Four posts carry the upper shelf of a tote carrier over its deck. The front two also hold a sheet-metal column between them. This is the front post; heights are from its foot.

- Deck below, with an M8 screw coming up on the post's axis. Shelf frame at 630, with an M8 screw coming down on the same axis.
- Sideways room: from 105 to 135 off the robot's centreline, between the column's packing and a holder.
- Column screws: M4 in 6 mm sleeves, crosswise through the post's middle at 103, 469 and 481.
- Corner brackets of 40 × 40 at both ends of the rear face, each held by an M5 hammer nut for slot 8, 22 from the end.
- Load: 30 kg on the shelf, and a person leaning on it with 200 N, shared by four posts. Also a push of 100 N on the holder, at 475, and one of 100 N on the screen above the column, at 781, shared by the front two.
- Wiped wet every day. 600 a year.

A slot for nuts, a bore on the axis and a constant 30 mm width describe an extruded profile, so the post is sawn from one in 6063-T6.

Only the rear face has the open slot, 8.2 wide. The other three are closed over hollow chambers, so there is less to catch dirt and the weight stays low. The 6.8 core is tapped M8 for 22 mm at both ends and takes the deck's and shelf's screws directly.

If each post took its 50 N as a plain cantilever, the foot would see 50 × 0.63 = 31.5 N m. The section modulus is over 2,000 mm³, so the stress stays below 16 MPa. The holder can add 100 × 0.475 = 47.5 N m, if its post takes that alone, and the screen 50 × 0.781 = 39 N m. All at once make 118 N m and less than 60 MPa, about a third of the 170 MPa at which 6063-T6 yields. Three cross holes of 6.2 let the sleeves through, which take the clamping force so that the hollow walls aren't crushed.

The part in FreeCAD (millimetres):

```python
"""Front post."""

import FreeCAD as App
import Part
from FreeCAD import Vector

WALL = 3
DECK_TOP = 360
DECK_T = 4
DECK_Z = DECK_TOP - WALL - DECK_T
POST = 30
POST_L = 630
POST_Z = DECK_Z + DECK_T
POST_CORE, POST_TAP, POST_LIP = 6.8, 22, 2.1  # series 30 profile, slot 8
SLEEVE_HOLE = 6.2
HOLDER_Z = 832
COLUMN_SCREW_Z = (460, HOLDER_Z - 6, HOLDER_Z + 6)

X, Z = Vector(1, 0, 0), Vector(0, 0, 1)


def both_sides(half):
    """Corners of the right half, followed by their mirror image."""
    return [*half, *((-x, y) for x, y in half[::-1])]


def prism(corners):
    """A bar of the post's length with the given corners (x, y)."""
    points = [Vector(x, y, 0) for x, y in corners]
    return Part.Face(Part.makePolygon(points + points[:1])).extrude(Z * POST_L)


POST_OUTLINE = both_sides([(POST / 2, -POST / 2), (POST / 2, POST / 2), (4.1, POST / 2), (4.1, POST / 2 - POST_LIP), (8.25, POST / 2 - POST_LIP), (8.25, 10), (4.5, 6)])
POST_VOID = [(4.5, 6), (11.5, 13), (-11.5, 13), (-4.5, 6)]


def make_rear_post():
    post = prism(POST_OUTLINE)
    # the four outer corners of the profile
    corners = [
        e for e in post.Edges
        if e.Length > POST_L - 1 and abs(e.CenterOfMass.x) + abs(e.CenterOfMass.y) > POST - 0.1
    ]
    post = post.makeFillet(2, corners)

    void = prism(POST_VOID)
    void = void.makeFillet(0.6, [e for e in void.Edges if e.Length > POST_L - 1])
    cuts = [void.rotated(Vector(0, 0, 0), Z, angle) for angle in (90, 180, 270)]

    cuts.append(Part.makeCylinder(POST_CORE / 2, POST_L))
    for z in (POST_TAP, POST_L):
        cuts.append(Part.makeCylinder(8 / 2, POST_TAP, Vector(0, 0, z - POST_TAP)))
    for tool in cuts:
        post = post.cut(tool)
    return post


post = make_rear_post()
for z in COLUMN_SCREW_Z:
    post = post.cut(Part.makeCylinder(SLEEVE_HOLE / 2, 2 * POST, Vector(-POST, 0, z - POST_Z), X))

result = post.removeSplitter()
Part.show(result)
```
